Between a keyboard's circuit board and its rubber contact strip lies a thin insulating layer. It covers the board's tracks and sets the height of the contacts.

- The strip is 372.4 mm long and 11 mm wide. Its 32 domes are 8 mm across, on its middle line.
- Dome centres, in mm from the strip's left end: 5.5, 16.4, 27.8, 39.2, 50.6, 62, 73, 84.1, 95.2, 107.8, 120.4, 131.6; the same twelve plus 137.2; then the first seven plus 274.4, and a last one at 362.6.
- Each dome holds a conductive pill 3 mm across, 0.8 mm above the strip's underside. It must wait 0.9 to 1.1 mm above the board and reach it freely when pressed.
- Along the strip, the board's face is free for 7 mm on either side of the strip's middle line. The board runs on past the strip by 7 mm at the left, with a row of 1 mm cable holes 4.5 mm out, and by 1 mm at the right.
- The layer must stay in place on the board without help from the strip.
- Indoor use, 0 to 40 °C. 30,000 a year.

The pill's height leaves 0.1 to 0.3 mm for this layer, so I take 0.2 mm polyester film, which insulates and stays flat. It is die cut and stuck to the board.

Each pill gets a 6 mm square window, 1.5 mm clear on every side. A steel-rule die wants about 3 mm of film between cuts. At 12 mm width exactly 3 mm remains in front of and behind the windows, and the closest two domes, 10.95 mm apart, leave 4.95 mm between theirs.

At the left end the first window would stand only 2.5 mm from the strip's end. The film therefore runs 1.5 mm further there, which makes 4 mm. At the right it ends with the strip.

CAD program (FreeCAD, mm):

```python
"""Spacer film. The contact strip's left end is at x = 92, its middle line at y = 0; the board's face is at z = 0."""

import FreeCAD as App
import Part
from FreeCAD import Vector

KEYS_X = 92
PITCH = 19.6
WHITES = 19
OCTAVE, KEYS_END = 7 * PITCH, KEYS_X + WHITES * PITCH
BLACK_SLOT = 11
SHARPS = [PITCH - 3.2, 2 * PITCH, 3 * PITCH + 3.2, 5 * PITCH - 2.8, 6 * PITCH + 2.8]
EDGES = sorted([0, 4 * PITCH, OCTAVE] + [x + side * BLACK_SLOT / 2 for x in SHARPS for side in (-1, 1)])
TAILS = dict(zip("F F# G G# A A# B C C# D D# E".split(), zip(EDGES, EDGES[1:])), **{"top C": (4 * PITCH, 5 * PITCH)})
SECTIONS = {12: list(TAILS)[:12], 8: list(TAILS)[:7] + ["top C"]}
OCTAVES = [(KEYS_X + i * OCTAVE, keys) for i, keys in enumerate((12, 12, 8))]
CENTRE = {note: sum(tail) / 2 for note, tail in TAILS.items()}
KEYS = [(note, x + CENTRE[note]) for x, keys in OCTAVES for note in SECTIONS[keys]]
FILM_T = 0.2
FILM_W = 12
FILM_WINDOW = 6

film = Part.makeBox(KEYS_END - (KEYS_X - 1.5), FILM_W, FILM_T, Vector(KEYS_X - 1.5, -FILM_W / 2, 0))
windows = [
    Part.makeBox(FILM_WINDOW, FILM_WINDOW, FILM_T, Vector(x - FILM_WINDOW / 2, -FILM_WINDOW / 2, 0))
    for _, x in KEYS
]
film = film.cut(windows)

result = film
Part.show(result)
```
